Where a flat three-core lead leaves a submersible servo (IP67), something must seal it, grip it and keep it from kinking. Take the point where the middle core leaves the end face as datum, x outward and z up. The cores are 1.3 mm thick, side by side at 1.4 mm pitch, with 0.5 mm webs between them. The wall runs from x = −3 to 0 and has a notch 5.8 mm wide, from z = −1.6 up to a seam at z = 2.5. From the seam the upper case piece hangs a 1.2 mm rim, between radii 8.1 and 8.86 about a vertical axis at x = −10; a gasket runs round that rim in a groove 0.7 mm deep, out to radius 9.65, and has to cross this part. A circuit board begins at x = −5, and 6 mm is free outside. Owners will tug at the lead. Yearly need: 15,000.

Sealing on every side calls for rubber under squeeze, so this is an EPDM moulding, parted at the lead's level, with a side core for the lead. The neck is 0.25 mm larger than the notch on both sides and below. The passage follows the lead's own section but is 0.15 mm tighter, so it grips all three cores and their webs.

Against a pull, a collar 1.5 mm thick laps the wall by 1.5 mm at the sides and below, and its top hooks behind the upper piece's rim. The neck's top is stepped: one step continues the gasket's groove, so the cord crosses without a break, and a deeper one takes the rim. Outside, a 5 mm boot tapers from 7 × 4.1 to 6.2 × 3.3 mm, which lets the lead bend gradually. Its root is wider than the notch, so the wall is held from both faces.

The part in FreeCAD (millimetres):

```python
"""Grommet. Its origin is where the middle core leaves the end face."""

import math

import FreeCAD as App
import Part
from FreeCAD import Vector

LENGTH = 40
SEAM = 11
OUTPUT_X = 10
SPIGOT_R = 8.86
RIM_R = 8.1
SPIGOT_H = 1.2
REBATE_R = 9.65
REBATE_DEPTH = 0.7
END_WALL = 3
LEAD_Z, CORE_D, CORE_PITCH, LEAD_WEB = 8.5, 1.3, 1.4, 0.5
GROMMET_L, GROMMET_ROOT, GROMMET_TIP, GROMMET_R = 5, (7, 4.1), (6.2, 3.3), 0.5
NOTCH_W, NOTCH_Z, COLLAR_T, COLLAR_LAP, GROMMET_SQUEEZE, LEAD_GRIP = 5.8, 6.9, 1.5, 1.5, 0.25, 0.15


def lead_passage(x):
    """The flat lead's three cores and the webs between them, less what the grommet grips them by."""
    r = (CORE_D - LEAD_GRIP) / 2
    h = (LEAD_WEB - LEAD_GRIP) / 2
    d = math.sqrt(r**2 - h**2)
    p = CORE_PITCH

    def arc(*points):
        return Part.Arc(*[Vector(x, y, z) for y, z in points]).toShape()

    def line(y1, y2, z):
        return Part.LineSegment(Vector(x, y1, z), Vector(x, y2, z)).toShape()

    return Part.Face(Part.Wire([
        arc((-p + d, h), (-p - r, 0), (-p + d, -h)),
        line(-p + d, -d, -h),
        arc((-d, -h), (0, -r), (d, -h)),
        line(d, p - d, -h),
        arc((p - d, -h), (p + r, 0), (p - d, h)),
        line(p - d, d, h),
        arc((d, h), (0, r), (-d, h)),
        line(-d, -p + d, h),
    ]))


def rounded_rectangle(x, width, height, radius):
    """A wire across the X axis, with its width along Y."""
    y, z = width / 2 - radius, height / 2 - radius
    corners = []
    for i, (cy, cz) in enumerate(((y, z), (-y, z), (-y, -z), (y, -z))):
        angles = [math.radians(90 * i + a) for a in (0, 45, 90)]
        corners.append([Vector(x, cy + radius * math.cos(a), cz + radius * math.sin(a)) for a in angles])
    edges = []
    for i, points in enumerate(corners):
        edges.append(Part.Arc(*points).toShape())
        edges.append(Part.LineSegment(points[2], corners[(i + 1) % 4][0]).toShape())
    return Part.Wire(edges)


neck_low, neck_w = NOTCH_Z - GROMMET_SQUEEZE - LEAD_Z, NOTCH_W + 2 * GROMMET_SQUEEZE
top = SEAM - LEAD_Z
neck = Part.makeBox(END_WALL, neck_w, top - neck_low, Vector(-END_WALL, -neck_w / 2, neck_low))

collar_w, collar_h = NOTCH_W + 2 * COLLAR_LAP, SEAM - NOTCH_Z + COLLAR_LAP
collar = Part.makeBox(COLLAR_T, collar_w, collar_h, Vector(-END_WALL - COLLAR_T, -collar_w / 2, top - collar_h))
grommet = neck.fuse(collar).removeSplitter()

# The neck's top continues the gasket's groove, and the collar's top hooks behind the upper case piece's rim
center_x = OUTPUT_X - LENGTH / 2
rebate, spigot = [
    Part.makeCylinder(r, SPIGOT_H, Vector(center_x, 0, floor - LEAD_Z))
    for r, floor in ((REBATE_R, SEAM - REBATE_DEPTH), (SPIGOT_R, SEAM - SPIGOT_H))
]
rim = Part.makeCylinder(RIM_R, 3 * SPIGOT_H, Vector(center_x, 0, top - 2 * SPIGOT_H))
groove = rebate.fuse(spigot).cut(rim)
# Turn the cylinders' seams away from the grommet
groove.rotate(Vector(center_x, 0, 0), Vector(0, 0, 1), 180)
grommet = grommet.cut(groove)

sections = [
    rounded_rectangle(x, *size, GROMMET_R)
    for x, size in ((0, GROMMET_ROOT), (GROMMET_L, GROMMET_TIP))
]
grommet = grommet.fuse(Part.makeLoft(sections, True, False)).removeSplitter()
grommet = grommet.cut(lead_passage(-GROMMET_L).extrude(Vector(2 * GROMMET_L, 0, 0)))

result = grommet
Part.show(result)
```
